- Holds a 151 g electronics box on a cabinet rail; on and off by hand, letting go at 10 to 50 N. It also earths the metal case to the rail.
- Datum, mm: middle of the seated rail; x across it, y along it, z from the flanges' front face towards the rail's back.
- Rail: 35 wide, flanges 1 thick, channel 27 wide outside and 25 inside.
- Case: flat wall on the clip's other face, M3 threads at (7, 0), (-27, -7), (-27, 7); pan heads 5.6 across, 2.4 high.
- Spring: a flat open ring of 1.2 wire. Its ends push at x -32.5 and its far side on the rail's edge at x -17.5; its cross runs leave y ±15.2 free. It must not lift out.
- Plugging in power pushes the box towards -x with 30 N, which must tighten the grip.
- Yearly need: 3,000.

Every feature the rail needs runs straight along it, so the clip is a slice of one extruded section: 6063-T6, sawn to 27 mm, drilled and tumbled. A year takes 81 m of section, plus the saw cuts. It stays bare, since paint would break the earth path.

The rigid catch is at +x, where the 30 N push presses it onto its flange. It reaches 1.2 mm behind the flange with 0.2 mm of play, and its 30 degree lead-in lets the box swing home. The hook at -x reaches 2.2 mm behind the other flange; its 1.7 mm gap leaves room to tilt the box on.

The hook's tip is 1.8 mm from the rail's channel, so the box can move far enough to free the 1.2 mm catch and then stops. The spring's ends push on a wall at x -32.5, under a 2 mm lip that keeps them down. The 27 mm length leaves 1.7 mm to the spring at each end. Walls are 1.5 mm.

The part in CadQuery (millimetres):

```python
"""Rail clip."""

import math
import cadquery as cq

M3_CLEAR = 3.4
RAIL, RAIL_WEB = 35, 27
CLIP_L = 27
CLIP_T = 1.5
CLIP_R = 0.3
CATCH, CATCH_GAP, CATCH_LAND, LEAD_IN = 1.2, 1.2, 0.4, 30  # rigid, and on the side of the power plugs: pushing them in seats it
CATCH_TOP = CATCH_GAP + CATCH_LAND + CATCH / math.tan(math.radians(LEAD_IN))
CLIP_TRAVEL = 1.8  # until the hook's tip meets the rail's web
HOOK_TIP, HOOK_ROOT, HOOK_GAP, HOOK_BEVEL = -RAIL_WEB / 2 - CLIP_TRAVEL, -21.6, 1.7, 0.6
SEAT_X, SEAT_LIP = -32.5, 2  # the wall that the spring's ends slide on
CLIP_PROFILE = [(SEAT_X - CLIP_T, -CLIP_T), (RAIL / 2 + CLIP_T, -CLIP_T), (RAIL / 2 + CLIP_T, CATCH_TOP), (RAIL / 2, CATCH_TOP),  # heights from the face that the rail lies on
                (RAIL / 2 - CATCH, CATCH_GAP + CATCH_LAND), (RAIL / 2 - CATCH, CATCH_GAP), (RAIL / 2, CATCH_GAP), (RAIL / 2, 0),
                (HOOK_ROOT, 0), (HOOK_ROOT, HOOK_GAP), (HOOK_TIP - HOOK_BEVEL, HOOK_GAP), (HOOK_TIP, HOOK_GAP + HOOK_BEVEL),
                (HOOK_TIP, HOOK_GAP + CLIP_T), (HOOK_ROOT - CLIP_T, HOOK_GAP + CLIP_T), (HOOK_ROOT - CLIP_T, 0),
                (SEAT_X, 0), (SEAT_X, HOOK_GAP), (SEAT_X + SEAT_LIP, HOOK_GAP), (SEAT_X + SEAT_LIP, HOOK_GAP + CLIP_T), (SEAT_X - CLIP_T, HOOK_GAP + CLIP_T)]
CLIP_SCREWS = [(7, 0), (-27, -7), (-27, 7)]  # one head stays inside the rail's channel; two stand inside the spring and press its arms to the seat

clip = (
    cq.Workplane("XZ")
    .polyline(CLIP_PROFILE)
    .close()
    .extrude(CLIP_L / 2, both=True)
    .edges("|Y")
    .fillet(CLIP_R)
    .copyWorkplane(cq.Workplane("XY"))
    .pushPoints(CLIP_SCREWS)
    .hole(M3_CLEAR)
)

result = clip
```
